Down the front of a robot's cast base runs a flat strip with two 18 mm holes, one for looking in and one for a grease gun, 38 mm above and below the middle of a row of three M5 threads at 76 mm pitch. This cover keeps chips and splash out of both holes between services and carries no load. The strip is 42 mm wide at the foot and narrows to 33 mm at the rim, it leaves 98 mm above the middle thread and 112 mm below, and 300 covers are needed a year.

With no load to carry, a flat plate is enough: 2 mm DC01 sheet, laser-cut, tumbled to take off its edges, and powder-coated against coolant.

It is 28 mm wide, so it overlaps each 18 mm hole by 5 mm a side and still lies within the strip where that narrows. At 172 mm long it runs 10 mm past the outer screws. The three 5.5 mm holes lie between and beyond the two openings, so each opening has a screw 38 mm above it and another 38 mm below. The corners are rounded to 4 mm.

There is no gasket, so the cover sheds splash but does not make the base watertight.

The model, in CadQuery:

```python
"""Access cover."""

import cadquery as cq

CLEARANCE = {3: 3.4, 4: 4.5, 5: 5.5, 6: 6.6, 8: 9, 10: 11, 12: 13.5}
SHEET = 2
ACCESS_SIZE = (28, 172)
ACCESS_PITCH = 76
ACCESS_SCREWS = tuple((0, k * ACCESS_PITCH) for k in (-1, 0, 1))


def flat_plate(size, radius, thick, *holes):
    """A rounded rectangle with groups of holes, each (diameter, spots)."""
    plate = (
        cq.Workplane("XY")
        .rect(*size)
        .extrude(thick)
        .edges("|Z")
        .fillet(radius)
    )
    for d, spots in holes:
        plate = plate.cut(
            cq.Workplane("XY").pushPoints(spots).circle(d / 2).extrude(thick)
        )
    return plate


result = flat_plate(ACCESS_SIZE, 4, SHEET, (CLEARANCE[5], ACCESS_SCREWS))
```
